Background: a tracked robot's rear wheel turns freely on an axle held at one end only. The axle itself stands still.

All distances run outward from the hull's side plate.
- Holder: a 17.00 mm bore from 2.2 to 17.5 mm, with a recess 22 mm wide behind it, open to the plate.
- Wheel: two sealed ball bearings, 15 × 24 × 5 mm, from 18 to 23 and from 42 to 47 mm. They must slide on by hand and be held both ways.
- A screwed cap closes the wheel from 51 mm on, and comes off for service.
- Load: 900 N at 39 mm when the robot drops on one wheel, or 300 N at the belt's outer edge, 75 mm out.
- Water and mud reach the inner end.
- 40 pieces a year; the robot is carried by hand, so grams count.

Everything here is round and on one axis, so it is turned from bar. Stainless 303 cuts well and needs no plating that would alter the fits.

The seat in the holder is 17.04 mm, a press fit, and a head of 20 × 2 mm behind it stops the axle from working outward. The head starts 0.2 mm clear of the side plate.

The bearing journal is 14.98 mm. The inner rings don't turn on it, so a sliding fit is enough. A shoulder at 18 mm and a circlip groove at 47 mm hold them.

The worst bending is at that shoulder: 900 × 21 = 18.9 N·m. The edge load gives a little less, 17.1 N·m. An 8 mm bore, 44 mm deep from the outer end, saves about 18 g and leaves a modulus of 303 mm³, so the stress is 62 MPa. The axle ends at 50 mm, 1 mm from the cap.

The part in FreeCAD (millimetres):

```python
"""Stub axle. Z runs outward from the robot's centre line; the side plate's outer face is at PLATE_X."""

import FreeCAD as App
import Part
from FreeCAD import Vector

HULL_X, PLATE_T = 123, 5
PLATE_X = HULL_X + PLATE_T
IDLER_BEARING = (15, 17.9, 24, 5)
STUB_CLIP = (14.3, 17.6, 1)
SLIDE_BOSS_H = 17.5
STUB_D, STUB_HEAD_D, STUB_HEAD_T, IDLER_BEARINGS_X, STUB_END_X, STUB_HOLE = 17, 20, 2, (146, 170), 178, (8, 44)
EDGE = 0.4  # lead-in chamfer


def drilled(shape, places, d, depth):
    return shape.cut([Part.makeCylinder(d / 2, depth, Vector(x, y, z - depth)) for x, y, z in places])


def stepped(start, steps, bore=False):
    """The (diameter, z) line of a turned outside or bore from its (diameter, end) steps, with its corners chamfered."""
    way, line = -1 if bore else 1, []
    for k, (d, end) in enumerate(steps):
        begin = steps[k - 1][1] if k else start
        drops = [way * (d - steps[j][0]) if 0 <= j < len(steps) else d for j in (k - 1, k + 1)]
        broken = [drop >= 1.9 and end - begin >= 1.9 for drop in drops]
        line += [(d - way * 2 * EDGE, begin), (d, begin + EDGE)] if broken[0] else [(d, begin)]
        if 0.1 < drops[1] < 0.5:  # the lead-in of a press seat
            line += [(d, end - 1)]
        else:
            line += [(d, end - EDGE), (d - way * 2 * EDGE, end)] if broken[1] else [(d, end)]
    return line


def half_section(outside, inside=None):
    """The face that a turned piece is revolved from."""
    inside = inside or [(0, outside[0][1]), (0, outside[-1][1])]
    points = [Vector(d / 2, 0, z) for d, z in outside + inside[::-1]]
    return Part.Face(Part.makePolygon(points + points[:1]))


STUB_CLIP_X, STUB_JOURNAL = IDLER_BEARINGS_X[1] + IDLER_BEARING[3], IDLER_BEARING[0] - 0.02
STUB_OUTSIDE = stepped(PLATE_X + 0.2, [(STUB_HEAD_D, PLATE_X + 0.2 + STUB_HEAD_T), (STUB_D + 0.04, PLATE_X + SLIDE_BOSS_H - 0.5),
                                       (STUB_D - 0.2, IDLER_BEARINGS_X[0]), (STUB_JOURNAL, STUB_CLIP_X),
                                       (STUB_CLIP[0], STUB_CLIP_X + STUB_CLIP[2] + 0.1), (STUB_JOURNAL, STUB_END_X)])

stub = half_section(STUB_OUTSIDE).revolve(Vector(0, 0, 0), Vector(0, 0, 1), 360)
stub = drilled(stub, [(0, 0, STUB_END_X)], *STUB_HOLE)

result = stub
Part.show(result)
```
